Two hydraulic lifts set the height of a concrete screed's head, and this is the cylinder of one. Its piston, 95 mm long with its hub, seals in a 60 mm bore and travels 300 mm at up to 160 bar. Each end is closed by a gland with an M68 × 1.5 thread and a 63.4 mm land with an O-ring; it reaches 50 mm in, the last 16 mm as a 57 mm nose. Oil comes through 9.5 mm steel pipes, 85 and 458 mm above the lower end. A split clamp of 73 mm bore grips the lowest 54 mm. The lift stands outdoors, in splashes of concrete. Yearly number: 240.

Length is a sum: 300 of travel, 95 of piston and 50 for each gland make 495 mm. The stock is S355 cylinder tube of 73 mm outside, turned at both ends and honed after the pipes are welded, since welding would distort a finished bore.

Each end has 14 mm of thread, a short relief, and a 63.5 mm seat 43 mm deep. The thread is wider than the O-ring, which passes it unhurt, and cones of 15° lead the seals into seat and bore. The upper port opens into the seat beside the gland's slim nose, so the gland can't shut it.

At 160 bar the hoop stress at the inner surface is 82 MPa in the bore and 115 in the seat, where the wall is 4.8 mm; at the edge of the port hole it may reach 2.5 times that, still below yield. The thread relief leaves 514 mm², which carry the upper gland's 32 kN at 63 MPa.

The part in CadQuery (millimetres):

```python
"""Lift barrel. Honed tube."""

import math
import cadquery as cq

PITCH = {3: 0.5, 4: 0.7, 5: 0.8, 6: 1, 8: 1.25, 10: 1.5, 12: 1.75, 16: 2, 18: 1.5, 20: 2.5, 22: 1.5, 27: 2, 36: 4, 42: 2, 60: 2, 68: 1.5}
CORE = {d: d - pitch for d, pitch in PITCH.items()} | {8: 6.8, 12: 10.2}
BARREL_D = 73.025
BORE = 60
BARREL_Z = 840
BARREL_L = 495
MOUTH, MOUTH_L, THREAD_L, LEAD_IN = 63.5, 43, 14, 15  # the glands' seat, which runs on past the upper port; angle of the seals' cones
GLAND_THREAD = 68
LIFT_PORTS_Z = (925, 1298)
PIPE_HOLE = 9.6


def turned(*profile):
    """A solid of revolution about z through the points (diameter, z)."""
    return cq.Workplane("XZ").polyline([(d / 2, z) for d, z in profile]).close().revolve(360, (0, 0), (0, 1))


def cone_length(d0, d1, angle):
    return abs(d1 - d0) / 2 / math.tan(math.radians(angle))


def barrel_profile(bore):
    """At each end the seals pass a thread that is wider than they are, and a cone leads each into its bore."""
    relief, cone = THREAD_L + 3, CORE[GLAND_THREAD]
    end = [(GLAND_THREAD, 0), (GLAND_THREAD, THREAD_L), (GLAND_THREAD + 0.4, THREAD_L), (GLAND_THREAD + 0.4, relief), (cone, relief), (MOUTH, relief + cone_length(cone, MOUTH, LEAD_IN)),
           (MOUTH, MOUTH_L), (bore, MOUTH_L + cone_length(MOUTH, bore, LEAD_IN))]
    return [(BARREL_D, BARREL_L), (BARREL_D, 0), *end, *[(d, BARREL_L - z) for d, z in end[::-1]]]


ports = (
    cq.Workplane("YZ")
    .pushPoints([(0, z - BARREL_Z) for z in LIFT_PORTS_Z])
    .circle(PIPE_HOLE / 2)
    .extrude(BARREL_D)
)
barrel = turned(*barrel_profile(BORE)).cut(ports)

result = barrel
```
